- Screws onto the top of a fuseholder, clamps the fuse link's button, closes the tube so that no hot gas blows upward, and is the moving half of the 100 A upper contact.
- Datum: the end of the threaded neck, on its axis. The neck is M22 × 1.5 with its full thread from 4.5 to 13.5 mm below the datum; a shoulder follows at 23 mm.
- Link button: 19 mm across, 2 mm thick, lying on the datum.
- Fixed contact: a sprung copper leaf, its lower face 7.1 mm above the datum. A recess in it is 4.5 mm deep, with a 14 mm floor and a 45 degree wall. A rivet stands 0.6 mm out of the floor.
- The leaf presses with about 70 N. The recess must hold the cap, yet release it under a stick's pull. The holder leans 2.5 degrees to the leaf.
- Passes between hooks 37.5 mm apart.
- Removed with a spanner at every new link.
- 100,000 a year, outdoors.

The cap meets its contact at a lean and at whatever angle the thread stops, so the contact face is part of a sphere: it touches the recess's wall on a full ring either way.

- **Dome:** 13.5 mm radius. It touches the 45 degree wall on a 19 mm circle and enters the leaf by 3.4 mm, which makes the detent.
- **Nose:** cut flat 11 mm above the dome's centre, which leaves about 0.3 mm to the rivet. A full dome would strike it.
- **Cup:** 15 mm deep with a solid top 8.5 mm thick, so the gas can leave only at the tube's lower end. The M22 × 1.5 thread stops 2.5 mm short of the floor, to give the tap room.
- **Hexagon:** 27 mm across flats for a spanner, with 2.5 mm of wall outside the thread.
- **Material and process:** copper ETP carries the 100 A and cold forms well into an even cup, which is then tapped. The dome is silvered to keep the contact's resistance low.

The part in build123d (millimetres):

```python
"""Cap. Origin at the centre of the dome, which points to +z; the brief's datum, the end of the neck, is at z = 0.5."""

from build123d import *

SHOULDER_Y = -259.5
NECK_L = 23
CAP_THREAD, CAP_PITCH, CAP_TAP_L = 22, 1.5, 12.5
CAP_Y, CAP_AF, CAP_DOME, CAP_NOSE, CAP_HEX_TOP, CAP_MOUTH = -282, 27, 13.5, 11, 3, 12.5  # CAP_Y places the dome's centre along the tube, positive downward, as SHOULDER_Y does the shoulder; nose, hexagon top and mouth are measured from that centre
BUTTON_T = 2
MIN_Z = (Align.CENTER, Align.CENTER, Align.MIN)


def outline(corners):
    """A face from corners (x, y) or (x, y, radius)."""
    with BuildSketch() as sketch:
        Polygon(*[c[:2] for c in corners], align=None)
        for x, y, *radius in corners:
            if any(radius):
                fillet(sketch.vertices().sort_by_distance((x, y, 0))[0], radius[0])
    return sketch.sketch


def bore(plane, d, length, at=(0, 0), mode=Mode.SUBTRACT):
    """A round hole, or with Mode.ADD a round boss, that runs from a plane along its normal."""
    with Locations(plane * Pos(*at)):
        Cylinder(d / 2, length, align=MIN_Z, mode=mode)


CAP_FLOOR = SHOULDER_Y - NECK_L - BUTTON_T - CAP_Y
CAP_RIM = ((0.49 * CAP_AF, -CAP_MOUTH), (0.58 * CAP_AF, 1.5 - CAP_MOUTH), (0.58 * CAP_AF, CAP_HEX_TOP - 1.5), (0.49 * CAP_AF, CAP_HEX_TOP))

with BuildPart() as cap:
    with BuildSketch(Plane.XY.offset(-CAP_MOUTH)):
        RegularPolygon(CAP_AF / 2, 6, major_radius=False)
    extrude(amount=CAP_MOUTH + CAP_HEX_TOP)
    with BuildSketch(Plane.XZ):
        add(outline(((0, -CAP_MOUTH), *CAP_RIM, (0, CAP_HEX_TOP))))
    revolve(axis=Axis.Z, mode=Mode.INTERSECT)
    with BuildSketch(Plane.XZ):
        Circle(CAP_DOME)
        with Locations((0, CAP_HEX_TOP)):
            Rectangle(CAP_DOME, CAP_NOSE - CAP_HEX_TOP, align=Align.MIN, mode=Mode.INTERSECT)
    revolve(axis=Axis.Z)
    bore(Plane.XY.offset(-CAP_MOUTH), CAP_THREAD - CAP_PITCH, CAP_MOUTH - CAP_FLOOR)
    bore(Plane.XY.offset(-CAP_MOUTH), CAP_THREAD, CAP_TAP_L)

result = cap.part
```
